This is the lower part of a show drone's light bulb. It spreads the light of a few LEDs so that the colour is seen from below and from the side. Measure from the centre of its rim, z up, in mm.

- LED board: faces down at z 3.2, gives off 2 W.
- Collar above: rim 55 across at z 0, bore 52.2. On the four diagonals it has notches 4.3 wide, cut right through its wall, each above a sill whose top is at z 2. The dome must hold there, go on by hand without tools and come off again for repair.
- In a hard landing the floor comes up to z −20.9 and the shock is 30 g. The dome must not touch.
- Rotor blades pass 43 from the axis.
- Rooms of 10 to 35 °C.

Quantity: 20,000 a year.

Opal PC scatters the light and is tough enough for snap tabs; acrylic would scatter as well but crack at their roots. The dome is injection moulded in a frosted cavity.

It is a spherical cap under a short straight rim, 19 mm deep. It hangs on the sills, 0.2 mm below the collar's rim, which leaves 1.7 mm to the floor in the worst landing. The depth gives the sides enough area to be seen from the level of the aircraft. The wall is 1.1 mm everywhere but at the tabs' roots, so the colour looks even.

Four tabs, about 4 mm wide, rise inside the rim with 0.1 mm of play to the bore. Their barbs reach 0.5 mm over the sills, with 0.2 mm of play in height, and have sloped tops for pushing on. Their undersides are square, so to take the dome off, the barbs are pressed in from outside through the notches. The tabs are short, so much of the give must come from the dome's wall. I estimate 5 N a tab, to be tested.

The undersides of the barbs can't draw with the rim. Two side jaws in the tool form them.

The part in OpenSCAD (millimetres):

```openscad
// Light dome. z = 0 at its rim.

$fn = 192;

DOME_R = 27.5;
DOME_DEPTH = 19;
DOME_RIM = 1;
DOME_WALL = 1.1;
COLLAR_BORE = 26.1;
// four snap tabs on the dome
TAB_W = 4;
TAB_T = 1.05;
TAB_PLAY = 0.1;
SILL_H = 2;
SILL_PLAY = 0.2;
BARB = 0.6;
DOME_SPHERE = (pow(DOME_R, 2) + pow(DOME_DEPTH - DOME_RIM, 2)) / (2 * (DOME_DEPTH - DOME_RIM));
ARC_STEPS = 48;
eps = 0.01;

// Four strips on the diagonals, across the wall of the bulb, narrowing upwards.
module tab_places(width, z, height, taper) {
    length = 2 * (DOME_R - COLLAR_BORE + TAB_T + BARB);
    inset = 2 * height * tan(taper);
    for (a = [45 : 90 : 315])
        rotate([0, 0, a])
            translate([DOME_R, 0, z])
                linear_extrude(height = height, scale = [1 - inset / length, 1 - inset / width])
                    square([length, width], center = true);
}

// Half section of the dome, or of the room inside a wall: a spherical cap under a short straight rim.
module dome_section(wall = 0, top = 0) {
    r = DOME_R - wall;
    sphere_r = DOME_SPHERE - wall;
    knee = asin(r / sphere_r);
    polygon(concat(
        [[0, top]],
        [for (i = [0 : ARC_STEPS])
            let (a = knee * i / ARC_STEPS)
            [sphere_r * sin(a), DOME_SPHERE - DOME_DEPTH - sphere_r * cos(a)]],
        [[r, top]]
    ));
}

face = COLLAR_BORE - TAB_PLAY;
catch = SILL_H + SILL_PLAY;

module tabs() {
    intersection() {
        rotate_extrude()
            polygon([
                [face - TAB_T - 0.1, -4.8], [face + 0.1, -2.5], [DOME_R - 0.7, -1], [DOME_R - 0.5, 0],
                [face, 0], [face, catch], [face + BARB, catch],
                [face + BARB, catch + 0.3], [face - 0.2, catch + 1.5], [face - TAB_T, catch + 1.5]
            ]);
        tab_places(TAB_W + 0.1, -8, 12, 0.6);
    }
}

module dome() {
    rotate_extrude()
        difference() {
            dome_section();
            dome_section(DOME_WALL, eps);
        }
    tabs();
}

dome();
```
